A ball screw's thrust bearings are held on its shaft by this nut, of which 300 are needed a year. Take the outer face of the last inner ring as zero, positive outward. The ring is 8 mm in the bore and 12.5 outside, and only it may be touched. The shaft's M8 x 1 thread runs from 1.5 to 11.1 mm, where the coupling may begin. A fixed retainer with a 15.6 mm bore surrounds the nut as far as 2.3 mm. The nut is tightened to 5 N m, about 3.1 kN, and thrust adds up to 1.9 kN. It must hold its place at 3,000 rpm with reversals, without harm to the shaft's thread, and come off again with hand tools.

The nut is turned from C45, with its nose and thread in one chucking so that it pulls the ring square. It is 6.5 mm long, clear of the coupling. The body is 15 mm across and runs inside the retainer with 0.3 mm all round. A nose 11.5 across and 0.6 long keeps it on the inner ring.

Because the shaft's thread starts at 1.5 mm, only 5 turns engage. With half the thread's cylinder counted, 5,000 N / (π × 8 × 5 × 0.5) = 80 MPa in shear, which C45 bears.

Two flats, 13 mm apart, stand 4.2 mm out of the retainer for a thin spanner. An M3 set screw enters the nut's side 4.2 mm from the ring, outside the retainer, and presses a soft pad on the thread. Blackening protects the steel without filling the thread.

The model, in CadQuery:

```python
"""Lock nut. M8 x 1; its nose bears on the inner ring alone.

z runs from the nut's outer end toward the ring, whose face lies at z = LOCK_L.
"""

import cadquery as cq

M3 = 3
MOUTH = 0.3  # lead-in of the bore and bevel of the body's edge, both on the ring's side
FIXED_ID = 8
LOCK_D = 15
LOCK_L = 6.5
LOCK_NOSE_D = 11.5
LOCK_NOSE_L = 0.6
LOCK_FLATS = 13
LOCK_SET_Z = 2.3

body, nose, bore, face = LOCK_D / 2, LOCK_NOSE_D / 2, FIXED_ID / 2, LOCK_L - LOCK_NOSE_L
part = (
    cq.Workplane("XZ")
    .polyline([(bore, 0), (body, 0), (body, face - MOUTH), (body - MOUTH, face), (nose, face), (nose, LOCK_L), (bore + MOUTH, LOCK_L), (bore, LOCK_L - MOUTH)])
    .close()
    .revolve(360, (0, 0), (0, 1))
)
flats = cq.Workplane("XY").box(2 * LOCK_D, LOCK_FLATS, LOCK_L, centered=(True, True, False))
set_hole = cq.Workplane("YZ", origin=(0, 0, LOCK_SET_Z)).circle(M3 / 2).extrude(LOCK_D)

result = part.intersect(flats).cut(set_hole)
```
